Our cold block, at -80 °C or below, sits in foam inside an aluminium casing. If room air gets in, the foam fills with ice. Design the casing's lid.

Datum: the casing's centre, x right, y rearward. The casing measures 408 x 227 mm outside, with rims turned outward by 8 mm, on which the lid is sealed for good. The rims run along the four sides only and leave each corner open, about 8 mm square. Fourteen 20 mm glass tubes pass through it, in two rows at y = -20 and +20. Each row has seven at 42 mm pitch, the front row centred on x = -10.5 and the rear one on x = +10.5. Silicone collars of 28 mm reach down to the lid's upper face around them. Four 10 mm bars pass at (±160, ±90) and carry the casing, so the lid bears only a soft foam gasket, pressed on from above. The gasket frames all fourteen tubes, fits round each bar and seals the lid to the sheet above, in which the collars sit. 40 a year.

Nothing hangs on this lid; it only has to be tight. So it is a flat sheet of 5052 aluminium, 1 mm thick and laser cut. Being aluminium like the casing, it shrinks and grows with it and does not work the bond loose.

At 424 x 243 mm it covers the rims to their outer edge, which gives the sealant a flat band about 7 mm wide along each side. At the corners, where the rims stop, there is no such band: their bends leave a gap of up to 2 mm under the lid, and each corner must be filled with sealant as the lid goes on, or room air gets in there. The corners are R3.

The tube holes are 29 mm: the 28 mm collars clear them by 0.5 mm all round even if they sag a little, and the glass clears the metal by 4.5 mm. At 42 mm pitch, 13 mm of sheet remains between neighbours. The bars' holes are 10.5 mm, close enough for the gasket above to seal round each bar, with a little play for assembly.

The part in OpenSCAD (millimetres):

```openscad
// Cold casing lid.

$fn = 96;

LID_HOLE = 29;
PITCH = 42;
ROW_GAP = 40;
PER_ROW = 7;
CHANNELS = [for (side = [-1, 1], k = [0 : PER_ROW - 1])
    [(k - (PER_ROW - 1) / 2 + side / 4) * PITCH, side * ROW_GAP / 2]];
BLOCK_L = 306;
BLOCK_W = 75;
LAYER = 25;
CASING_T = 1;
CASING_RIM = 8;
COLD_BOX = [BLOCK_L + 4 * LAYER, BLOCK_W + 6 * LAYER];
HANGER_D = 10;
COLD_HANGERS = [320, 180];
eps = 0.01;

function grid(pitches, middle = [0, 0]) =
    [for (i = [-1, 1], j = [-1, 1])
        [middle[0] + i * pitches[0] / 2, middle[1] + j * pitches[1] / 2]];

module bore(d, depth, places) {
    for (p = places)
        translate([p[0], p[1], -eps])
            cylinder(d = d, h = depth + 2 * eps);
}

module slab(w, d, r, z0, z1) {
    translate([0, 0, z0])
        linear_extrude(height = z1 - z0)
            offset(r = r)
                square([w - 2 * r, d - 2 * r], center = true);
}

CASING_W = COLD_BOX[0] + 2 * CASING_T;
CASING_D = COLD_BOX[1] + 2 * CASING_T;
HANGER_HOLE = HANGER_D + 0.5;

module lid() { // bonded onto the rims with sealant
    difference() {
        slab(CASING_W + 2 * CASING_RIM, CASING_D + 2 * CASING_RIM, 3, 0, CASING_T);
        bore(LID_HOLE, CASING_T, CHANNELS);
        bore(HANGER_HOLE, CASING_T, grid(COLD_HANGERS));
    }
}

lid();
```
